Each knee hinge of a leg exerciser is a hollow plastic drum that needs its open end closed against lint and fingers. The drum's rim is 54.4 mm across outside and 49 mm inside. Flush with the rim, two bosses at 17.5 mm either side of the axis take countersunk 3 × 12 mm thread-forming screws with 6 mm heads, in pilot holes 9 mm deep. On the line square to those bosses, 16 mm from the axis, one drum also has two screw heads 5.5 mm wide, which stand 1.4 mm above the rim. The cover carries no drive load, only knocks against bed rails, and is wiped with disinfectant. A machine has four such openings, so 10,000 a year.

At 10,000 a year a moulded cap is the plain choice. PA6-GF30 takes knocks and keeps its shape under the screws.

The cap is 54.4 mm across, flush with the drum, and 5 mm high with a 1.5 mm rounded edge, so nothing catches on bedding. Its top is 2.2 mm thick, which leaves a 2.8 mm hollow inside and so 1.4 mm above the screw heads in the drum. The rim is 2.4 mm wide at its foot, close to the top's thickness, so the wall cools evenly.

Two bosses of about 7 mm stand on the drum's own bosses and pass the screws' clamping force straight down, so the thin top isn't bent. Their countersinks hold the 6 mm heads flush. From there a 12 mm screw reaches 7 mm into the drum, short of the pilot's 9 mm. The hollow opens to one side, so a simple two-part mould forms it.

CAD program (OpenSCAD, mm):

```openscad
// Hinge cover.

$fn = 180;

DRUM_D = 55;
CAP_T = 5;
CAP_D = DRUM_D - 0.6;
CAP_SCREWS = 17.5;
SIDES = [-1, 1];
eps = 0.01;

r = CAP_D / 2;
wall_lean = atan(0.15 / CAP_T);
edge_r = 1.5;
edge_z = CAP_T - edge_r;
edge_x = r - edge_r / cos(wall_lean) - edge_z * tan(wall_lean);
edge_steps = 24;

// Half section of the cap, with its top outer edge rounded.
module cap_profile() {
    polygon(concat(
        [[0, CAP_T - 2.2], [r - 2.6, CAP_T - 2.2], [r - 2.4, 0], [r, 0]],
        [for (i = [0 : edge_steps])
            let (a = wall_lean + (90 - wall_lean) * i / edge_steps)
            [edge_x + edge_r * cos(a), edge_z + edge_r * sin(a)]],
        [[0, CAP_T]]
    ));
}

module screw_boss() {
    cylinder(d1 = 6.6, d2 = 7, h = CAP_T - 1);
}

module screw_hole() {
    translate([0, 0, -eps])
        cylinder(d1 = 3.3, d2 = 3.2, h = CAP_T + 2 * eps);
    // Countersink, carried on at the same slope past the top face.
    translate([0, 0, CAP_T - 1.5])
        cylinder(d1 = 3, d2 = 6 + 2 * eps, h = 1.5 + eps);
}

difference() {
    union() {
        rotate_extrude() cap_profile();
        for (s = SIDES)
            translate([s * CAP_SCREWS, 0, 0]) screw_boss();
    }
    for (s = SIDES)
        translate([s * CAP_SCREWS, 0, 0]) screw_hole();
}
```
